- Three-legged sheet for the core of a 10 VA, 50 Hz transformer. A straight bar of the same steel closes its open end.
- Centre leg: enters a bobbin bore 16.3 mm wide and 24.4 mm deep, which the stack should fill.
- Coil pack round that leg: 31.7 mm wide and 23.6 mm high. It must fit between the outer legs.
- Winding: 1,900 turns on 220 V. Peak flux density at most 1.5 T, joints aside.
- Sheets go in from alternate ends; an outer frame clamps them, so nothing passes through them.
- Core with its bar: at most 52 × 44 mm.
- One die must make both sheet and bar, with as little waste as possible.
- 4.7 million a year, 47 per transformer.

A 16 mm centre leg suits the bore. With 47 sheets of 0.5 mm the section is 16 × 23.5 = 376 mm², which gives 1.39 T. The flux splits in two, so outer legs and back need half the width, 8 mm.

The coil pack asks for 32 mm between the outer legs and just over 23.6 mm of height, so the windows are 8 × 24 mm. These proportions also remove the waste: two sheets stamped tip to tip have joined windows of 8 × 48 mm, and each of those pieces is a closing bar. One die therefore makes two sheets and two bars from the same strip.

The sheet comes out at 48 × 32 mm. Corners are square, because a radius in the window would be missing from the bar. There are no holes, since the frame does the clamping. Coated M400-50A at 0.5 mm keeps eddy currents low at 50 Hz.

CAD program (FreeCAD, mm):

```python
"""E lamination."""

import FreeCAD as App
import Part
from FreeCAD import Vector

CORE_W = 48
TONGUE = CORE_W / 3
LEG = CORE_W / 6  # also the yoke's height and the window's width
WINDOW_H = CORE_W / 2
LAMINATION = 0.5

sheet = Part.makeBox(
    CORE_W,
    WINDOW_H + LEG,
    LAMINATION,
    Vector(-CORE_W / 2, -WINDOW_H / 2 - LEG, -LAMINATION / 2),
)
for x in (-TONGUE / 2 - LEG, TONGUE / 2):
    window = Part.makeBox(
        LEG, WINDOW_H, LAMINATION, Vector(x, -WINDOW_H / 2, -LAMINATION / 2)
    )
    sheet = sheet.cut(window)

result = sheet.removeSplitter()
Part.show(result)
```
